We need the upper cover of a walking robot's left foot, 20,000 a year. It stands on a flat sole that reaches 21 mm inboard and 62 mm outboard of the ankle, 77 mm ahead and 48 mm behind. The sole's floor is 2 mm thick, with 2.2 mm holes at (0, 48), (40, 48), (2, −35) and (38, −35), given as (outboard, ahead) of the ankle. The leg enters from above and rolls about a fore-and-aft axis 11.5 mm over the sole. It is 50 mm from front to back, and when it leans 25 degrees outward it reaches 39 mm outboard within the first 35 mm of height. Leaning inward it goes to 46 degrees, so nothing may stand inboard of it. The cover carries no weight, but takes knocks when the robot falls.

Because the leg leans far inward, the dome is a C in plan, open toward the other foot. The notch is 54 mm from front to back, 2 mm clear of the leg on each side, and ends 40 mm outboard, just past the leg's furthest lean.

Round it a smooth pillow shape, 82 × 119 mm at the base and about 34 mm high, has no corner to take a knock. It is ABS, moulded with a 2 mm wall that also runs down the notch's sides, so the edge there is stiff. The notch widens upward by 1 degree and leaves the mould without slides.

Four posts stand over the sole's holes, so no screw shows from above. Each begins with a 9 mm clearance bore; a 2 × 16 mm thread-forming screw then bites for its last 5 mm.

CAD program (CadQuery, mm):

```python
"""Left foot dome. The origin lies on top of the sole, under the ankle; x points outboard, y back and z up."""

import math
from itertools import accumulate
import cadquery as cq

CLEAR_M2 = 2.2
WALL, DRAFT, PIN_DRAFT = 2, 1, 0.6
POST_D = 4
PILOT = 1.6
POST_MOUTH = 9
DOME_AT, DOME_SIZE, DOME_HEIGHT = (20.5, -12), (40.8, 59.3), 34.5
DOME_NOTCH, NOTCH_R = [(-40, -25), (38, -25), (38, 25), (-40, 25)], 2
DOME_SCREWS = [(0, -48), (40, -48), (2, 35), (38, 35)]


def tan(degrees):
    return math.tan(math.radians(degrees))


def pin(x, y, d, z0, z1, draft=PIN_DRAFT):
    """A post or a bore of diameter d at z0, which widens toward z1."""
    length = z1 - z0
    return cq.Workplane(obj=cq.Solid.makeCone(d / 2, d / 2 + length * tan(draft), length, cq.Vector(x, y, z0)))


def squircle(a, b, full, x=0.0, y=0.0, count=24):
    """Points round an oval; full: 2 an ellipse, 4 nearly a rectangle."""
    turns = [(math.cos(t), math.sin(t)) for t in (math.pi + math.tau * k / count for k in range(count))]
    return [(x + a * c * r, y + b * s * r) for c, s in turns for r in [(abs(c) ** full + abs(s) ** full) ** (-1 / full)]]


def pillow(rim, face, depth, full, inset=0.0):
    """A smooth body that draws in from its rim to a small flat face at the given depth."""
    rim, face = [cq.Vector(*p) for p in rim], [cq.Vector(*p) for p in face]
    knots = [0.0, *accumulate((b - a).Length for a, b in zip(rim, rim[1:] + rim[:1]))]
    inward = [
        cq.Vector(0, 0, 1).cross((b - p).normalized() + (p - a).normalized()).normalized()
        for a, p, b in zip(rim[-1:] + rim, rim, rim[1:] + rim[:1])
    ]
    sections = []
    for k in range(13):
        t = math.radians(k * 6.9 - (2 if inset else 0))
        c, s = math.cos(t), math.sin(t)
        r = (c**full + abs(s) ** full) ** (-1 / full)
        share = c * r * (1 - 0.05 * s * r)
        rise = cq.Vector(0, 0, (depth - inset) * s * r)
        points = [f + (p + n * inset - f) * share + rise for p, f, n in zip(rim, face, inward)]
        sections.append(cq.Wire.assembleEdges([cq.Edge.makeSpline(points, periodic=True, parameters=knots)]))
    return cq.Workplane(obj=cq.Solid.makeLoft(sections))


def boss(x, y, d, z0, within, top=70):
    """A post from z0 up into the wall of a shell."""
    outside = cq.Workplane("XY").center(x, y).circle(d).extrude(top + 1).cut(within)
    return pin(x, y, d, z0, top).cut(outside).solids("<Z")


def screw_posts(body, spots, z0, within, mouth):
    """Posts for thread-forming screws, cored down to the wall and added to the body. Each begins with a clearance bore."""
    for x, y in spots:
        body = body.union(boss(x, y, POST_D + 0.4, z0, within))
    for x, y in spots:
        line = cq.Edge.makeLine(cq.Vector(x, y, z0), cq.Vector(x, y, 70))
        root = within.val().intersect(line).BoundingBox().zmax
        body = body.cut(pin(x, y, PILOT + 0.06, z0 + mouth - 0.1, root - 1.2, -PIN_DRAFT))
        body = body.cut(pin(x, y, CLEAR_M2 + 0.3, z0 - 0.1, z0 + mouth, -PIN_DRAFT))
    return body


def dome_body(inset=0.0):
    return pillow(
        squircle(*DOME_SIZE, 3.6, *DOME_AT),
        squircle(6, 14, 2.5, DOME_AT[0] - 1, DOME_AT[1] - 4),
        DOME_HEIGHT,
        2.2,
        inset,
    )


def dome_notch(inset=0.0):
    return (
        cq.Workplane("XY", origin=(0, 0, -2))
        .polyline(DOME_NOTCH)
        .close()
        .offset2D(NOTCH_R + inset)
        .extrude(DOME_HEIGHT + 3, taper=-DRAFT)
    )


def make_left_foot_dome():
    dome = dome_body().cut(dome_notch())
    dome = dome.cut(dome_body(WALL).cut(dome_notch(WALL)))
    return screw_posts(dome, DOME_SCREWS, 0, dome_body(WALL / 2), POST_MOUTH)


result = make_left_foot_dome()
```
